- Gives a suction cup an inner parking place on a glass crane's frame, for small panes.
- Datum: the axis of a 57 mm square socket tube. The ear is welded to the tube's flank, at mid-height.
- The cup hangs on a sprung 16 mm stem at right angles to the frame, 62 mm from the datum. The stem must slide.
- A lock nut, 24 mm across flats, sits on one side and a 27 mm spring on the other.
- The glass lies 85.5 mm from the tube's mid-plane.
- Worst load: 1.56 kN at the glass, in any direction, with half of the cups lost.
- Handled daily by glaziers; outdoors.
- Four per machine: 160 a year.

With the pane upright, its weight acts at the glass and bends the ear: 1.56 kN × 85.5 mm = 133 N·m. Just short of the stem's hole the ear is about 52 mm wide. In 8 mm S355 that gives about 242 MPa; in 6 mm it would be about 430, past yield. With the pane flat, the pull on the 33.5 mm overhang gives only 72 MPa.

So the ear is a flat 8 mm plate, 68 mm wide at the weld and narrowing to a 22 mm radius round the stem. The hole is 16.5 mm, enough for the stem to slide on its spring. Laser cutting makes the whole shape, and tumbling takes off the edges that hands would meet.

CAD program (FreeCAD, mm):

```python
"""Socket ear."""

import math
import FreeCAD as App
import Part
from FreeCAD import Vector


TUBE = 57
EAR_T = 8
EAR_OFF = 62
STEM = 16


def outline(half_width, base_y, centre_y, r):
    """A face with a straight base and sides tangent to an arc of radius r about (0, centre_y)."""
    drop = base_y - centre_y
    a = math.atan2(drop, half_width) + math.acos(r / math.hypot(half_width, drop))
    x, y = r * math.cos(a), centre_y + r * math.sin(a)
    z = -EAR_T / 2
    left, right = Vector(-half_width, base_y, z), Vector(half_width, base_y, z)
    arc_start, arc_end = Vector(x, y, z), Vector(-x, y, z)
    edges = [
        Part.LineSegment(left, right).toShape(),
        Part.LineSegment(right, arc_start).toShape(),
        Part.Arc(arc_start, Vector(0, centre_y + r, z), arc_end).toShape(),
        Part.LineSegment(arc_end, left).toShape(),
    ]
    return Part.Face(Part.Wire(edges))


def holes(shape, d, *points):
    """Through holes along z."""
    for x, y in points:
        shape = shape.cut(Part.makeCylinder(d / 2, EAR_T + 2, Vector(x, y, -EAR_T / 2 - 1)))
    return shape


def ear():
    p = outline(34, TUBE / 2, EAR_OFF, 22).extrude(Vector(0, 0, EAR_T))
    return holes(p, STEM + 0.5, (0, EAR_OFF))


def make_socket_ear():
    return ear()


result = make_socket_ear()
Part.show(result)
```
